Background: an insulating post is moulded in hot thermoset resin and bolted at both ends. Each end needs a metal thread, and this part provides it. Measure from the mouth face, which lies flush with the post's end.

Requirements:
- Accept a 3/8-16 UNC bolt that enters 10.3 mm at one end of the post and 13.5 mm at the other. One part serves both, and the tip must stop at least 1 mm short of the end of full thread.
- Keep resin out of the thread during moulding. A shouldered pin screws in and seals on the mouth face.
- Stay within 21.4 mm of depth, because a second insert faces it. Stay within 16 mm diameter for the first 15 mm and 20 mm beyond that.
- Resist 20 N·m of turning, and a 10.5 kN pull if the face ends up slightly below the resin.
- Dry indoor use. Quantity: 40,000 a year.

The back has to be closed, so the depth adds up from the bolt: 14.5 mm of full thread, 2.5 mm for the tap's lead, 2.5 mm more of drilled hole and a 1.5 mm floor. That makes 21 mm, just inside the limit.

C360 brass cuts quickly and taps cleanly, so the piece is finished in one chucking from 11/16 in bar. The bar's own diameter becomes the 17.5 mm flange at the back, 4 mm thick. The full pull on the flange's projected ring is 10.5 kN / 85.5 mm² = 123 MPa on the resin, before the shank takes any share; that needs a pull test.

The shank is 14 mm in diameter and round, so it has no corners to start cracks in the resin. A diamond knurl from 3 to 15 mm, drawn plain, stops it turning: 20 N·m shears the resin there at about 5 MPa. The first 3 mm stay smooth. The mouth is chamfered to 10.5 mm, which leaves a flat ring for the pin to seal on.

CAD program (CadQuery, mm):

```python
"""Insert."""

import cadquery as cq

INCH = 25.4
THREAD_D = 3 / 8 * INCH
INSERT_D, INSERT_L = 14, 21
FLANGE_D, FLANGE_H, FLANGE_CHAMFER = 11 / 16 * INCH, 4, 0.4
THREAD_L, TAP_LEAD, MOUTH_D = 14.5, 2.5, 10.5  # full thread, then the lead of a bottoming tap
DRILL_D, DRILL_L = 5 / 16 * INCH, 19.5  # flat-bottomed
TAP_L = THREAD_L + TAP_LEAD


def insert_body():
    """The insert's outside, mouth on z = 0."""
    flange = (
        cq.Workplane("XY", origin=(0, 0, INSERT_L - FLANGE_H))
        .circle(FLANGE_D / 2)
        .extrude(FLANGE_H)
        .edges("%CIRCLE")
        .chamfer(FLANGE_CHAMFER)
    )
    return flange.union(cq.Workplane("XY").circle(INSERT_D / 2).extrude(INSERT_L))


# chamfered mouth, thread and blind tap hole
tap_hole = (
    cq.Workplane("XZ")
    .polyline([
        (0, 0), (MOUTH_D / 2, 0), (THREAD_D / 2, (MOUTH_D - THREAD_D) / 2), (THREAD_D / 2, TAP_L),
        (DRILL_D / 2, TAP_L), (DRILL_D / 2, DRILL_L), (0, DRILL_L),
    ])
    .close()
    .revolve(360, (0, 0, 0), (0, 1, 0))
)

result = insert_body().cut(tap_hole)
```
